- The palm of a three-digit robot hand: parts rest on it, and it carries two finger modules.
- Datum: top face z = 0; x = 0 midway between the fingers; y from the fingers' base axis toward the thumb.
- Finger modules: each has a shelf lying on the top face, centred at x = ±44, reaching from y = 27 to 47. Each is held by two M4 screws at y = 41, 16 mm either side of its centre, and a 3 mm dowel at y = 35. Their upright plates end at y = 27.
- Frame below: two upright plates, 6 mm thick, centred at x = ±14.5, with M3 threads at y = 47 and 122 and 3 mm dowels at y = 55.
- Thumb's mount: face at y = 141.
- Loads: 69 N from the part; 4.6 N m tipping each finger away from the thumb.
- Round parts should settle in the middle, at y = 84. Hands touch the rims.
- 30 a year.

Tipping is the hard load. A finger's shelf pries up about the plate's front edge, 13.7 mm from its screws, so each M4 pulls with 4,600 / 13.7 / 2 = 170 N. A 6 mm plate gives those threads enough depth. Even if the whole 4.6 N m twisted the narrow bar under the shelf, 19.7 × 6 mm, the stress would be about 23 MPa, easy for 6061-T6.

The plate is wide only at the finger end and tapers to the width of the frame at the thumb. A shallow dish, 58 mm across and 3.5 mm deep, centres round parts. Two pockets underneath, between the frame plates, take out weight.

The frame screws are countersunk so that nothing stands in the way of the part. Edges stop 0.3 mm short of the mounts, which are located by dowels and not by this plate's outline.

It is milled from above, then faced and pocketed below. Both rims get a 0.3 mm chamfer, and tumbling breaks the other edges.

The model, in CadQuery:

```python
"""Palm plate. Its top lies on z = 0."""

import math

import cadquery as cq

FINGER_SPACING = 88
THUMB_Y = 168
CLEAR = {1.6: 2, 2: 2.4, 2.5: 2.9, 3: 3.4, 4: 4.5, 6: 6.6}
SINK_D = 6.8  # ISO 10642 M3
LEAD_IN = 0.3
EDGE_BREAK = 0.3  # on the milled rims that a hand or the work meets
DOWEL_PRESS = 2.98
DOWEL_SLIP = 3.05
HOUSING_FRONT = 22
MOUNT_T = 5
MOUNT_FACE = HOUSING_FRONT + MOUNT_T
SHELF_END = 47
SHELF_R = 6
SHELF_SCREWS = [(-16, 41), (16, 41)]
SHELF_DOWEL = (0, 35)
PALM_T, PALM_Y = 6, 84
PALM_END = THUMB_Y - MOUNT_FACE
PALM_GAP = 0.3  # to the mounts, which seat on shelves and sides
SIDE_IN, SIDE_T = 11.5, 6
SIDE_X = SIDE_IN + SIDE_T / 2
BAR_END, BAR_ROOT = 65, 58
PALM_EDGE = [(37, SHELF_END), (37, 64), (24, 112), (24, 129), (SIDE_IN + SIDE_T, 135), (SIDE_IN + SIDE_T, PALM_END - PALM_GAP)]
PALM_RADII = {1: SHELF_R, 2: SHELF_R, 3: 4.5, 4: 20, 5: 20, 6: 5, 7: 4.5}
DISH_D, DISH_DEPTH = 58, 3.5
PALM_POCKETS_Y, PALM_POCKET, PALM_POCKET_R = (44, 125), (20, 24, 3.5), 4.5  # underneath, between the sides
PALM_SCREWS_Y = (47, 122)
PALM_DOWEL_Y = 55

SIDES = (-1, 1)
FINGER_X = [side * FINGER_SPACING / 2 for side in SIDES]
PALM_SCREWS = [(side * SIDE_X, y) for side in SIDES for y in PALM_SCREWS_Y]
PALM_THREADS = [(x + dx, y) for x in FINGER_X for dx, y in SHELF_SCREWS]
PALM_DOWELS = [(x + SHELF_DOWEL[0], SHELF_DOWEL[1]) for x in FINGER_X]
DISH_R = (DISH_D**2 / 4 + DISH_DEPTH**2) / (2 * DISH_DEPTH)

half = [(BAR_ROOT, MOUNT_FACE + PALM_GAP), (BAR_END, SHELF_DOWEL[1]), (BAR_END, SHELF_END), *PALM_EDGE]
palm = (
    cq.Workplane("XY")
    .polyline(half + [(-x, y) for x, y in reversed(half)])
    .close()
    .extrude(-PALM_T)
)
for index, radius in PALM_RADII.items():
    x, y = half[index]
    palm = (
        palm.edges("|Z")
        .filter(lambda e: abs(abs(e.Center().x) - x) < 0.01 and abs(e.Center().y - y) < 0.01)
        .fillet(radius)
    )
palm = palm.faces("|Z").edges().chamfer(EDGE_BREAK)

dish_middle = (DISH_D / 4, DISH_R - DISH_DEPTH - math.sqrt(DISH_R**2 - (DISH_D / 4) ** 2))
dish_profile = (
    cq.Sketch()
    .segment((0, 0), (0, -DISH_DEPTH))
    .arc((0, -DISH_DEPTH), dish_middle, (DISH_D / 2, 0))
    .segment((DISH_D / 2, 0), (0, 0))
    .assemble()
)
dish = cq.Workplane("XZ", origin=(0, PALM_Y, 0)).placeSketch(dish_profile).revolve(360, (0, 0), (0, 1))
dish_step = cq.Workplane("XZ", origin=(0, PALM_Y, 0)).placeSketch(dish_profile).extrude(PALM_POCKET[2])
pockets = (
    cq.Workplane("XY", origin=(0, 0, -PALM_T))
    .pushPoints([(0, y) for y in PALM_POCKETS_Y])
    .rect(*PALM_POCKET[:2])
    .extrude(PALM_POCKET[2])
    .edges("|Z")
    .fillet(PALM_POCKET_R)
)
underside = cq.Workplane(cq.Plane((0, PALM_DOWEL_Y, -PALM_T), (1, 0, 0), (0, 0, -1)))

palm = (
    palm.cut(dish)
    .cut(dish_step)
    .cut(pockets)
    .pushPoints(PALM_SCREWS)
    .cskHole(CLEAR[3], SINK_D, 90)
    .pushPoints(PALM_THREADS)
    .hole(4)  # M4
    .pushPoints(PALM_DOWELS)
    .cskHole(DOWEL_PRESS, DOWEL_PRESS + 2 * LEAD_IN, 90)
    .copyWorkplane(underside)
    .pushPoints([(side * SIDE_X, 0) for side in SIDES])
    .cskHole(DOWEL_SLIP, DOWEL_SLIP + 2 * LEAD_IN, 90)
)

result = palm
```
